A servo motor in a robot's forearm bends the wrist through a long toothed belt. This part drives the belt. Distances are from the motor's mounting face.

- Shaft: 11 mm, 4 mm key, shoulder at 4 mm, end at 30 mm, with an M4 thread.
- Belt: 3GT, 6 mm wide, its middle at 26 mm. The driven pulley has 40 teeth, and the ratio is 1:1.
- Belt pull at peak 38 N; up to 5,000 rpm, both ways.
- The endless belt is slid on and off from the shaft's free end, with the motor in place. A 42 mm washer then goes on under the end screw.
- No slip on the shaft: the motor's encoder alone tells the wrist's position.
- 400 a year.

At 5,000 rpm inertia counts more than strength, and a 38 N pull is mild. So this is aluminium 6061-T6: turned, with milled teeth and a broached keyway.

The ratio gives 40 teeth, 37.4 mm over their tips. The toothed face is 8 mm wide, 2 mm more than the belt. Only the motor's side has a rim, 42 mm across and 1.5 thick. The other side stays open for the belt, and the washer becomes the second rim.

A 22 mm hub reaches back to the shaft's shoulder, with 3.7 mm of metal over the keyway. The key carries the torque, so the position can't creep as it could with a set screw. The pulley is 26.3 mm long and stands 0.3 mm beyond the shaft, so the end screw clamps it tight.

The pulley goes onto the shaft hub first, so the bore's 0.5 mm lead-in is at the hub's end. It also clears the corner at the shaft's shoulder: a sharp edge could ride up on that corner's radius and keep the hub off its seat.

The part in CadQuery (millimetres):

```python
"""Pitch motor pulley. z = 0 is its open end, 30.3 from the motor's mounting face, and z runs toward the motor."""

from math import acos, cos, pi, sin
import cadquery as cq

LEAD_IN = 0.5
PILOT_H, SHAFT_D, SHAFT_L, KEY = 3, 11, 30, 4  # AC servo 200 W
KEY_RISE = 1.8  # DIN 6885 keyway in the hub
NIP = 0.3  # a hub stands proud of its shaft, so that the end screw clamps it

BELT_PITCH = 3
PITCH_LINE = 0.38
TOOTH_ROOT = 0.85
TOOTH_DEPTH = 1.25
TEETH, FACE, RIM, RIM_T, HUB = 40, 8, 42, 1.5, 22
LENGTH = SHAFT_L + NIP - PILOT_H - 1

tooth_tips = round(TEETH * BELT_PITCH / pi - 2 * PITCH_LINE, 2)
tip = tooth_tips / 2

# A tooth gap: a round root, and flanks tangent to it and to a larger circle outside the tips
root_x = tip - TOOTH_DEPTH + TOOTH_ROOT
mouth_x, mouth_r = tip + 1.2, 1.3
normal = acos((TOOTH_ROOT - mouth_r) / (mouth_x - root_x))
root = (root_x + TOOTH_ROOT * cos(normal), TOOTH_ROOT * sin(normal))
mouth = (mouth_x + mouth_r * cos(normal), mouth_r * sin(normal))

tooth_gap = (
    cq.Workplane("XY")
    .moveTo(*mouth)
    .lineTo(*root)
    .threePointArc((tip - TOOTH_DEPTH, 0), (root[0], -root[1]))
    .lineTo(mouth[0], -mouth[1])
    .close()
    .extrude(FACE)
    .val()
)
tooth_gaps = (
    cq.Workplane("XY")
    .polarArray(0, 0, 360, TEETH)
    .eachpoint(lambda loc: tooth_gap.moved(loc))
)
teeth = cq.Workplane("XY").circle(tip).extrude(FACE).cut(tooth_gaps)

rim = cq.Workplane("XY", origin=(0, 0, FACE)).circle(RIM / 2).extrude(RIM_T)
hub = (
    cq.Workplane("XY", origin=(0, 0, FACE + RIM_T))
    .circle(HUB / 2)
    .extrude(LENGTH - FACE - RIM_T)
)

pulley = (
    teeth.union(rim)
    .union(hub)
    .faces(">Z")
    .workplane(origin=(0, 0, LENGTH))
    .hole(SHAFT_D)
    # its lead-in is at the hub's end, which goes onto the shaft first
    .faces(">Z")
    .edges(cq.selectors.RadiusNthSelector(0))
    .chamfer(LEAD_IN)
)

keyway = cq.Workplane("XY").box(
    SHAFT_D / 2 + KEY_RISE, KEY, LENGTH, centered=(False, True, False)
)

result = pulley.cut(keyway)
```
